This block carries a feeder's drive magnet on one side plate of the frame. The magnet's core is 18 mm thick and centred in a frame 54 mm wide inside, so the plate's face and the core's face are parallel and 18 mm apart.

Measure from the pole faces and the magnet's axis. Two M5 screws run from outside the plate through this part and the core, 56.5 mm behind the poles and 14 mm either side of the axis. The core ends 61.5 behind. Resin fills the space up to 47 behind.

At one setting, the bolt ends of a spring pack reach forward to 57.1 behind the poles, within 8.5 mm of the axis. Above, a moving wall has a straight lower edge that passes 17 above the axis at 47.5 behind and 25 above at 61.5 behind.

The magnet pulls with up to 250 N along its axis, 100 times a second. We build 400 feeders a year.

The 18 mm between plate and core fixes the thickness. The rest is a compact solid block, so I mill it from sawn S235 bar and blacken it.

It is 14 mm wide along the axis, from 47.5 to 61.5 behind the poles: clear of the resin and level with the core's end. Two 5.5 mm holes pass the M5 screws. At about 5 kN each and a friction of 0.15 they hold some 1,500 N against the 250 N pull.

The spring bolts would run into a plain block. A notch 19 mm wide from the rear goes in to 56 mm behind the poles, which leaves 1.1 mm in front of the bolt ends and a bridge 8.5 mm thick between the two screw lands.

The upper end is cut at a slant, parallel to the moving wall's edge and 1.8 mm below it.

The model, in build123d:

```python
"""Magnet mount."""

from math import radians, tan
from build123d import *

CLEAR = {4: 4.5, 5: 5.5, 6: 6.6}
PLATE_SPAN = 54  # between the side plates
MAGNET_TILT = 30
CORE_T = 18
TAIL_W = 38
TAIL_NOTCH, TAIL_NOTCH_W = 56, 19  # clears the entry pack's seat and bolts at its greatest lean
TAIL_HOLE, TAIL_PITCH = 56.5, 28  # in ears behind the path of the flux
MOUNT_W, MOUNT_H, MOUNT_X = 14, (PLATE_SPAN - CORE_T) / 2, 54.5  # the block bears on the core's tail


def pair(pitch, middle=0):
    return middle - pitch / 2, middle + pitch / 2


TAIL_HOLES = [(-TAIL_HOLE, z) for z in pair(TAIL_PITCH)]


def tail_notch():
    with Locations((-TAIL_NOTCH, 0)):
        Rectangle(MOUNT_W, TAIL_NOTCH_W, align=(Align.MAX, Align.CENTER), mode=Mode.SUBTRACT)


def tail_bar_blank():
    """The upper end slopes at MAGNET_TILT to the magnet's axis, parallel to the moving wall's edge."""
    (back, front), rise = pair(MOUNT_W, -MOUNT_X), MOUNT_W / 2 * tan(radians(MAGNET_TILT))
    with BuildSketch() as blank:
        Polygon((back, -TAIL_W / 2), (front, -TAIL_W / 2), (front, TAIL_W / 2 - rise), (back, TAIL_W / 2 + rise), align=None)
        tail_notch()
    return blank.sketch


thickness = MOUNT_H
holes = [(CLEAR[5], TAIL_HOLES)]

with BuildPart() as bar:
    with BuildSketch(Plane.XZ):
        add(tail_bar_blank())
        for d, places in holes:
            with Locations(places):
                Circle(d / 2, mode=Mode.SUBTRACT)
    extrude(amount=thickness)

result = bar.part
```
